- Squeezes a wet clutch pack with 7.6 kN and slides up to 3.3 mm forward from its open position.
- Datum: its front face, clutch open.
- Shaft: 36 spline teeth, module 1.25, 25-degree flanks, 47.5 mm outside.
- In front: the last plate, which turns with the shaft and takes the force between 108 and 134 mm diameter.
- Around the front of the rim: the clutch drum, 136 mm across between its flutes, which turns at its own speed.
- Spring carrier: a ring 100 mm across and 2 mm thick that must lie flush, with three 6.6 mm pegs on a radius of 45 mm.
- Behind, 8 mm from the datum: a needle thrust bearing pressing at a mean radius of 33.3 mm.
- An oil cup with a 53.6 mm bore is pressed on from behind; its oil must reach the plates.
- A worm, 17 mm across, crosses 70 mm from the shaft's axis and 14.5 mm behind the datum.
- Hot oil; 150,000 a year.

The bearing pushes near the middle and the plates resist near the rim, so the piston bends like a dish. It is 8 mm thick, less a 2 mm recess for the spring carrier. Its bore is free, so it resists as a hoop: a moment of 7,600 × (60.5 - 33.3) / 2π = 32,900 N·mm turns its section, and the stress is highest at the bore. For a plain disc 6 mm thick, from 24 to 66 mm radius, that is 32,900 × 3 / (24 × 6³ / 12 × ln(66 / 24)) = 226 MPa. Sintered steel, hardened and ground, takes that, and pressing forms nearly all of the shape.

The rim is 132 mm across. Left square, its back corner would cut into the worm. A bevel from 131.4 to 120 mm over the last 3 mm leaves 1.8 mm of clearance.

Behind, a hub 53.7 mm across and 5 mm long holds the oil cup with a 0.1 mm press. Six 4.4 mm passages take the place of six spline teeth and lead the oil forward. The spline can spare them, since the last plate turns with the piston and passes on one face's friction at most: at a friction value of 0.12 that is 0.12 × 7,600 × 0.0605 = 55 N·m, or about 80 N on each of the 30 teeth left. Three 7 mm holes key the carrier.

The part in FreeCAD (millimetres):

```python
"""Piston. Its rim is bevelled to clear the worm."""

from math import acos, cos, degrees, pi, radians, sin, tan
import FreeCAD as App
import Part
from FreeCAD import Vector


def polar(r, angle):
    return r * cos(radians(angle)), r * sin(radians(angle))


PRESSURE = 25  # flank angle of the spline
CREST_PLAY = 0.4
CLUTCH_SPLINE = (1.25, 36, 47.5)
HUB_D = 55.2
PRESS_D = 132
SLIDE_PLAY = 0.12
CARRIER_D = 100
KEY_R = 45
KEY_D = 7
PISTON_T = 8
PISTON_BACK_D = 120
PISTON_HUB_L = 5
CATCHER_T = 0.8
CARRIER_T = 2
SLINGER_FIT = 0.1
PISTON_HUB = HUB_D - 2 * CATCHER_T + SLINGER_FIT


def face(points):
    return Part.Face(Part.makePolygon(points + points[:1]))


def revolved(profile):
    """A closed profile of (diameter, height), revolved about z."""
    points = [Vector(d / 2, 0, h) for d, h in profile]
    return face(points).revolve(Vector(0, 0, 0), Vector(0, 0, 1), 360)


def solid(profile):
    return [(0, profile[0][1]), *profile, (0, profile[-1][1])]


def flank(m, z, d, pressure, thin):
    """Half the angle that an involute tooth spans at diameter d."""
    involute = lambda a: tan(a) - a
    a = radians(pressure)
    return degrees((pi / 2 - thin / m) / z + involute(a) - involute(acos(min(1, m * z * cos(a) / d))))


def spline_outline(m, z, diameters, pressure, play):
    sides = [(d, -1) for d in diameters] + [(d, 1) for d in reversed(diameters)]
    corners = [polar(d / 2, 360 * k / z + side * flank(m, z, d, pressure, -play)) for k in range(z) for d, side in sides]
    return [Vector(round(x, 2), round(y, 2), 0) for x, y in corners]


def spline_points(m, z, od, play=0, crest=CREST_PLAY):
    """A splined shaft's section; with play, the hole that takes it."""
    return spline_outline(m, z, (m * (z - 1), od + crest) if play else (m * (z - 2.5), od), PRESSURE, play)


def drills(r, start, count, d, length):
    """Cylinders of diameter d, evenly spaced on radius r."""
    return [Part.makeCylinder(d / 2, length, Vector(*polar(r, start + 360 * k / count), 0)) for k in range(count)]


stock = 0

back, hub = PISTON_T + stock, PISTON_HUB + 2 * stock
height = PISTON_T + PISTON_HUB_L

piston = revolved(solid([(CARRIER_D + 0.8, CARRIER_T), (CARRIER_D + 1.5, -stock), (PRESS_D, -stock), (PRESS_D, PISTON_T - 3), (PRESS_D - 0.6, PISTON_T - 3),
                         (PISTON_BACK_D - 4 * stock, back), (hub, back), (hub, height)]))
piston = piston.cut(face(spline_points(*CLUTCH_SPLINE, SLIDE_PLAY)).extrude(Vector(0, 0, height)))
piston = piston.cut(drills(KEY_R, 60, 3, KEY_D, height))
# in place of six teeth, oil passages to the plates
piston = piston.cut(drills(23.1, 180 / CLUTCH_SPLINE[1], 6, 4.4, height))

result = piston.removeSplitter()
Part.show(result)
```
